The first filter stage in a robot vacuum cleaner is a polyester mesh, 100 x 48 mm and 0.2 mm thick, which catches hair and fluff. It needs a support that the owner can lift out and rinse.

It lies at the bottom of a well measuring 101.9 x 49.9 mm, with corner radii of 4 mm. The well's ledge is open over 94 x 42 mm in the middle. A foam filter lies on top; support and mesh together may take 2.0 mm of height. Air flows upward, and a clogged mesh sees up to 2 kPa. We build 50,000 robots a year with one each.

A clogged mesh is pushed upward with 2 kPa x 94 x 42 mm = 8 N, and the foam above backs it. The frame has to keep the mesh flat and be firm enough to handle when wet.

It is a flat ABS moulding, 1.8 mm thick, which with the mesh fills the 2 mm. ABS takes rinsing without swelling, and the mesh is glued to its upper face.

Outside it measures 101.4 x 49.4 mm, 0.25 mm less than the well on each side, so it drops in and lifts out freely. The border is 3.7 mm wide and rests on the ledge.

Two cross bars, 3 mm wide, divide the opening into three panes of 29.3 x 42 mm. They shorten the mesh's free span to under a third of the length and cover only 6 of the 94 mm. The gate sits at the end of a cross bar, where the plastic can run both ways.

The part in CadQuery (millimetres):

```python
"""Mesh frame."""

import cadquery as cq

PLAY = 0.3  # between mouldings that move
FILTER_L = 100
FILTER_W = 48
FILTER_H = (2, 3, 9)
TAPE_GAP = 1

panes, bar_w, spare = 3, 3, TAPE_GAP - PLAY
pane = (FILTER_L - (panes + 1) * bar_w) / panes
height = FILTER_H[0] - 0.2

openings = (
    cq.Workplane("XY")
    .rarray(pane + bar_w, 1, panes, 1)
    .rect(pane, FILTER_W - 2 * bar_w)
    .extrude(height)
    .edges("|Z")
    .fillet(1.5)
)
frame = (
    cq.Workplane("XY")
    .rect(FILTER_L + 2 * spare, FILTER_W + 2 * spare)
    .extrude(height)
    .edges("|Z")
    .fillet(3 + spare)
    .cut(openings)
)

result = frame
```
